At the bottom of a two-fall, 5 t chain hoist, a sheave turns the load chain upward again and carries the whole load on two K25x31x21 needle cages, side by side on a 25 mm axle. The chain is 10 x 30 mm with links 33 mm wide, alternately flat and on edge, and each fall pulls 24.5 kN, so the bearing takes 49 kN, or 73.6 kN in the proof test, at very low speed. Measured from the axle's centre, the housing leaves 46.5 mm of radius for the sheave, 57 mm for the links on edge, and 22.5 mm to either side at the hub; rain and dust get in with the chain, and 3,000 sheaves are needed a year.

Four pockets are the only number that fits. With three, the links on edge would reach in to 12 mm radius, inside the bearing's 15.5 mm. With five, they would sweep to about 65 mm, and the housing allows 57.

The needles run directly in the 31 mm bore, so it must be hard and ground. Case-hardening steel gives that surface, and a hard skin under the links, over a tough core. The pockets are forged in, and the rest is turned.

The groove for the links on edge is 12.5 mm wide and 41 mm across its floor. That clears them by 1.3 mm and leaves 5 mm of steel over the bore. Its mouth flares to lead them in.

The pockets are 33.5 mm wide at the floor, and their sides flare 6°. Where a flat link is widest, 5 mm up, they measure 34.6 mm, 1.6 mm over the link, so flat links stay within 0.8 mm of central. Their ends flare 52°, so that a link can swing in and out past the teeth. At 90 x 43 mm, the sheave clears the housing by 1 mm at each side of the hub.

The model, in CadQuery:

```python
"""Idler sheave."""

import math
import cadquery as cq

LOAD_CHAIN = (10, 30, 33, 4)  # EN 818-7, 10 x 30
SHEAVE_D, SHEAVE_W, GROOVE_D, GROOVE_W, GROOVE_FLARE = 90, 43, 41, 12.5, 1.5
LOAD_POCKET = (45, 33.5, 52, 6, 4)
IDLER_BEARING = (25, 31, 21)  # roller cage K25x31x21


def bored(outline, bore):
    """A round piece from the outlines (r, z) of its outside and its bore."""
    return cq.Workplane("XZ").polyline(outline + bore[::-1]).close().revolve(360, (0, 0, 0), (0, 1, 0))


def lead_in(diameter, mouth, inward):
    return [(diameter / 2 + 0.4, mouth), (diameter / 2, mouth + inward)]


def seat_radius(chain):
    """From a pocket wheel's axis to the middle of a link that lies flat."""
    wire, pitch, _, pockets = chain
    half = math.pi / pockets
    return ((pitch + wire) * math.cos(half) + pitch - wire) / 2 / math.sin(half)


def pockets(chain, size):
    """Their ends flare, so that a flat link swings in and out past the teeth."""
    (wire, _, _, count), (length, width, end_flare, side_flare, corner) = chain, size
    height = 2.5 * wire
    pocket = (
        cq.Workplane("YZ", origin=(seat_radius(chain) - wire / 2 - 0.03, 0, 0))
        .slot2D(length, width)
        .workplane(offset=height)
        .slot2D(
            length + 2 * height * math.tan(math.radians(end_flare)),
            width + 2 * height * math.tan(math.radians(side_flare)),
        )
        .loft(ruled=True)
        .faces("<X")
        .edges()
        .fillet(corner)
    )
    return [pocket.rotate((0, 0, 0), (0, 0, 1), 360 * k / count) for k in range(count)]


RIM_HALF = [(GROOVE_D / 2, GROOVE_W / 2), (SHEAVE_D / 2 - 2 * GROOVE_FLARE, GROOVE_W / 2), (SHEAVE_D / 2, GROOVE_W / 2 + GROOVE_FLARE),
            (SHEAVE_D / 2, SHEAVE_W / 2 - 1), (SHEAVE_D / 2 - 1, SHEAVE_W / 2)]
SHEAVE_RIM = [(r, -z) for r, z in reversed(RIM_HALF)] + RIM_HALF
IDLER_BORE = lead_in(IDLER_BEARING[1], -SHEAVE_W / 2, 1) + lead_in(IDLER_BEARING[1], SHEAVE_W / 2, -1)[::-1]

idler = bored(SHEAVE_RIM, IDLER_BORE)
for pocket in pockets(LOAD_CHAIN, LOAD_POCKET):
    idler = idler.cut(pocket)

result = idler
```
